- Presses the thin steel cup of a strain wave gear onto a joint's output flange, and holds the front bearing of the motor shaft.
- Datum: inner face of the cup's boss, z = 0, motor toward +z.
- Boss: 17.8 mm across, 2 thick, bore 6 mm. The output flange's own spigot fills the bore's far 0.9 mm.
- Six M3 x 12 screws on a 12 mm circle, heads 5.5 across and 3 high, tightened to about 3 kN each.
- Two 2 mm pins on a 15.2 mm circle end 0.2 below the face and must not work out.
- Bearing 4 x 7 x 2.5 mm, sealed and lightly loaded. It has no retaining ring.
- A 2 mm rod passes along the axis.
- From z = 7.8 a coupling 17 mm across spins at up to 1500 rpm.
- The joint must carry 13 N m; grease all round. 800 a year.

Friction under the screws carries the torque: 6 x 3 kN x 0.15 x 6 mm = 16 N m, above the 13 asked. Each head presses on about 13.3 mm², which is 225 MPa. The clamp is turned from stainless steel 303; its screw holes are drilled in a jig.

It is a disc 17.5 mm across and 4 thick. With the 3 mm heads it ends at z = 7, 0.8 mm short of the spinning coupling. A spigot, 5.98 mm across and 0.9 long, centres it in the cup's bore.

The bearing's seat is 7 mm across and 2.6 deep. The screw heads reach 0.25 mm over its edge and keep the bearing in, so no ring is needed. Between seat and screw holes 0.8 mm of metal remains. The disc has no holes over the pins, so it shuts them in. A 4 mm bore lets the rod through.

CAD program (build123d, mm):

```python
"""Flexspline clamp. The inner face of the cup's boss, z = 0 in the brief, lies at z = 13 here; the motor is toward +z in both."""

import math
from build123d import *

FIT = 0.02  # comes off the spigot's diameter, so that it enters the cup's bore
LEAD_IN = 0.3
CUP_BOSS_T = 2
CUP_BORE = 6
CUP_PCD = 12
Z_CUP = 11
Z_CLAMP = Z_CUP + CUP_BOSS_T
CLAMP_D, CLAMP_T = 17.5, 4
FRONT_BEARING = (4, 7, 2.5)
Z_FRONT = Z_CLAMP + CLAMP_T - FRONT_BEARING[2] - 0.1  # the heads of the cup's screws keep it in its seat
CLEAR = {1.6: 1.8, 2: 2.4, 2.5: 2.9, 3: 3.4, 4: 4.5, 5: 5.5}  # clearance holes


def polar(r, angles):
    return [(r * math.cos(math.radians(a)), r * math.sin(math.radians(a))) for a in angles]


CUP_HOLES = polar(CUP_PCD / 2, range(15, 360, 60))
C = LEAD_IN
CLAMP_OUT = [(CUP_BORE - FIT, Z_CLAMP - 0.9, C), (CUP_BORE - FIT, Z_CLAMP), (CLAMP_D, Z_CLAMP, C), (CLAMP_D, Z_CLAMP + CLAMP_T)]
CLAMP_IN = [(4, Z_CLAMP - 0.9), (4, Z_FRONT - 0.5), (6, Z_FRONT - 0.5), (6, Z_FRONT), (FRONT_BEARING[1], Z_FRONT), (FRONT_BEARING[1], Z_CLAMP + CLAMP_T, 0.2)]


def outline(points):
    """A closed outline of (diameter, z[, chamfer]) as (radius, z), with its chamfers cut."""
    flat = [Vector(p[0] / 2, p[1]) for p in points]
    out = []
    for k, p in enumerate(points):
        ways = [(flat[j % len(flat)] - flat[k]).normalized() * p[2] for j in (k - 1, k + 1)] if len(p) > 2 else [Vector()]
        out += [((flat[k] + w).X, (flat[k] + w).Y) for w in ways]
    return out


def section(outside, inside=None):
    """Half section of a turned piece; without an inside it is solid."""
    inside = inside or [(0, outside[0][1]), (0, outside[-1][1])]
    with BuildSketch(Plane.XZ) as sketch:
        with BuildLine():
            Polyline(outline(outside + inside[::-1]), close=True)
        make_face()
    return sketch.sketch


def holes(places, z, d, depth, point=False):
    """Holes in the piece being built, from the face at z: downward, or upward if depth is negative."""
    tip = math.copysign(0.3 * d, depth) * point
    tool = Solid.revolve(section(sorted([(d, z), (d, z - depth)], key=lambda p: p[1]), sorted([(0, z), (0, z - depth - tip)], key=lambda p: p[1])).face(), 360, Axis.Z)
    with Locations(*places):
        add(tool, mode=Mode.SUBTRACT)


with BuildPart() as part:
    revolve(section(CLAMP_OUT, CLAMP_IN))
    holes(CUP_HOLES, Z_CLAMP + CLAMP_T, CLEAR[3], CLAMP_T)

result = part.part
```
